Upright output shaft of a gearbox: 100 rpm, 28 N m in a jam, air at 6 bar through its centre. Heights from the machine plate, angles from the gear's key.

- Below: G1/8 fitting; seal on 17 mm, z 0.3 to 6.3.
- Lower bearing: bore 17, z 8 to 15.
- Gear: bore 19.97, z 26 to 44, pressed on from below; key 6 x 14 centred at z 35, 3.5 deep in the shaft. Under it a 0.5 shim and a 20 mm circlip (groove 19 x 1.3).
- Upper bearing: bore 20, z 44 to 51.
- Seal on 22 mm, z 52 to 56, in a boss ending at z 56.
- Hub: face at z 66, pilot 44 mm and 7 deep; three M5 on 17 mm radius from -50°, 4 mm dowel at -82°.
- Air tube: root 9.05, 8 long, pressed in from above.
- 120 yearly.

The bearings and the gear are fitted from below, so the diameters step down from the flange: 22 mm at the seal, 20 at the upper bearing and gear, 17 at the lower bearing.

The shaft is turned from 42CrMo4 and drilled through at 8.8 mm. Below the flange it is induction-hardened for the seal lips and ground.

Below the circlip's groove it is only 19.9 mm across. The gear slides freely over that length and is pressed only over its own seat.

The weakest section under torque is at the key, where 2.1 mm remains between keyway and bore. Counting only the 13 mm ring inside the keyway, 28 N m gives 28,000 x 6.5/2215 = 82 MPa, low for this steel.

The flange is 8 mm thick, which gives the M5 screws their thread. Its underside at z 58 clears the seal's boss by 2 mm, and a 1 mm fillet eases the root.

The part in FreeCAD (millimetres):

```python
"""Spindle."""

import math
import FreeCAD as App
import Part
from FreeCAD import Vector

KEYS = {3: (10, 1.8, 1.4), 6: (14, 3.5, 2.8)}  # DIN 6885 by width: length, depth in the shaft, depth in the hub
CIRCLIPS = {10: (9.6, 1, 1.1, 3.3, 1.8), 20: (19, 1.2, 1.3, 4, 2.6)}  # DIN 471 by shaft: groove, thickness, groove's width, lug, back
BEARINGS = {"688": (8, 16, 5), "698": (8, 19, 6), "608": (8, 22, 7), "3000": (10, 26, 12), "6903": (17, 30, 7), "6804": (20, 32, 7), "61812": (60, 78, 10)}
LEAD = 0.5  # lead-in of seats and shaft ends
MOUTH = 0.3  # chamfer of small holes
SLIP = 0.03  # play of pilots, off the shaft
TIGHT = 0.007  # over size on bearing journals (k5 to m5); the gearbox's outer rings are a push fit in H6
DOWEL_D = 4
DOWEL_IN = 6
REAM_STOCK, REAM_RUN = 0.2, 0.6  # the drill before a reamer: how much smaller, how much deeper
SHIM_T = 0.5  # nominal: each shim is picked to measure
HEIGHT = 51
WELL_Z = 15
GEAR_Z = 24
GEAR_RECESS = (31, 2)
GEAR_HUB_Z = GEAR_Z + GEAR_RECESS[1]
GEAR_PILOT_D = 19.9
UPPER_SEAL = (22, 30, 4)
SPINDLE_BORE, SPINDLE_PORT = 8.8, (9.728, 0.907, 8)  # G1/8 for a rotary air feed
FLANGE_D, FLANGE_Z, FLANGE_TOP, FLANGE_FILLET = 44, 58, 66, 1
GEAR_KEY_Z = 35
HUB_SCREW_R = 17
HUB_SCREW_TURN = -50
HUB_DOWEL_TURN = -82
TUBE_ROOT_D = 9
TUBE_ROOT_L = 8
UP, DOWN = Vector(0, 0, 1), Vector(0, 0, -1)


def polar(radius, angle):
    return radius * math.cos(math.radians(angle)), radius * math.sin(math.radians(angle))


def thirds(radius, angle=0):
    return [polar(radius, angle + 120 * k) for k in range(3)]


def half_section(*points):
    """The face of a round piece, from (diameter, z) points."""
    corners = [Vector(d / 2, 0, z) for d, z in points]
    return Part.Face(Part.makePolygon(corners + corners[:1]))


def reamed(size, depth, place):
    """A blind dowel hole down from a place, with the drill's run beyond the reamer."""
    drill = Part.makeCylinder((size - REAM_STOCK) / 2, depth + REAM_RUN, place, DOWN)
    return seat(size, depth, place, MOUTH).fuse(drill)


def seat(diameter, depth, place, lead=LEAD, way=DOWN):
    """A bore with a lead-in, down from a place unless another way is given."""
    bore = Part.makeCylinder(diameter / 2, depth, place, way)
    return bore.fuse(Part.makeCone(diameter / 2 + lead, diameter / 2, lead, place, way))


def groove(floor, mouth, start, width):
    """The section of a square groove, up from start."""
    return half_section((floor, start), (mouth, start), (mouth, start + width), (floor, start + width))


def shaft_keyway(width, diameter, z):
    """The floor of a closed keyway on the +x side of a shaft."""
    length, depth, _ = KEYS[width]
    x, r = diameter / 2 - depth, width / 2
    low, high = z - length / 2, z + length / 2
    a, b = Vector(x, r, low + r), Vector(x, r, high - r)
    c, d = Vector(x, -r, high - r), Vector(x, -r, low + r)
    return Part.Face(Part.Wire([
        Part.LineSegment(a, b).toShape(),
        Part.Arc(b, Vector(x, 0, high), c).toShape(),
        Part.LineSegment(c, d).toShape(),
        Part.Arc(d, Vector(x, 0, low), a).toShape(),
    ]))


GEAR_BORE = BEARINGS["6804"][0]
CIRCLIP, CIRCLIP_TOP = CIRCLIPS[GEAR_BORE], GEAR_HUB_Z - SHIM_T
LOWER_D, UPPER_D = BEARINGS["6903"][0] + TIGHT, BEARINGS["6804"][0] + TIGHT
SPINDLE_PROFILE = [(LOWER_D - 1, 0.2), (LOWER_D, 1.6), (LOWER_D, WELL_Z), (GEAR_PILOT_D - 2 * MOUTH, WELL_Z), (GEAR_PILOT_D, WELL_Z + MOUTH),
                   (GEAR_PILOT_D, CIRCLIP_TOP - CIRCLIP[2]), (UPPER_D, CIRCLIP_TOP), (UPPER_D, HEIGHT),
                   (UPPER_SEAL[0] - 2 * MOUTH, HEIGHT), (UPPER_SEAL[0], HEIGHT + MOUTH), (UPPER_SEAL[0], FLANGE_Z),
                   (FLANGE_D - SLIP, FLANGE_Z), (FLANGE_D - SLIP, FLANGE_TOP - LEAD), (FLANGE_D - SLIP - 2 * LEAD, FLANGE_TOP)]
SPINDLE_END = SPINDLE_PROFILE[0][1]
HUB_DOWEL = polar(HUB_SCREW_R, HUB_DOWEL_TURN)

spindle = half_section((SPINDLE_BORE, SPINDLE_END), *SPINDLE_PROFILE, (SPINDLE_BORE, FLANGE_TOP)).revolve(Vector(0, 0, 0), UP, 360)
flange_root = [e for e in spindle.Edges
               if isinstance(e.Curve, Part.Circle)
               and abs(e.Curve.Center.z - FLANGE_Z) < 0.1
               and abs(e.Curve.Radius - UPPER_SEAL[0] / 2) < 0.01]
spindle = spindle.makeFillet(FLANGE_FILLET, flange_root)

spindle = spindle.cut(seat(SPINDLE_PORT[0], SPINDLE_PORT[2], Vector(0, 0, SPINDLE_END), MOUTH, UP))
spindle = spindle.cut(groove(CIRCLIP[0], FLANGE_D, CIRCLIP_TOP - CIRCLIP[2], CIRCLIP[2]).revolve(Vector(0, 0, 0), UP, 360))
spindle = spindle.cut(shaft_keyway(6, GEAR_BORE, GEAR_KEY_Z).extrude(Vector(GEAR_BORE, 0, 0)))
spindle = spindle.cut(seat(TUBE_ROOT_D, TUBE_ROOT_L + LEAD, Vector(0, 0, FLANGE_TOP), MOUTH))
for x, y in thirds(HUB_SCREW_R, HUB_SCREW_TURN):
    spindle = spindle.cut(seat(5, FLANGE_TOP - FLANGE_Z, Vector(x, y, FLANGE_TOP), MOUTH))
spindle = spindle.cut(reamed(DOWEL_D, DOWEL_IN, Vector(*HUB_DOWEL, FLANGE_TOP)))

result = spindle.removeSplitter()
Part.show(result)
```
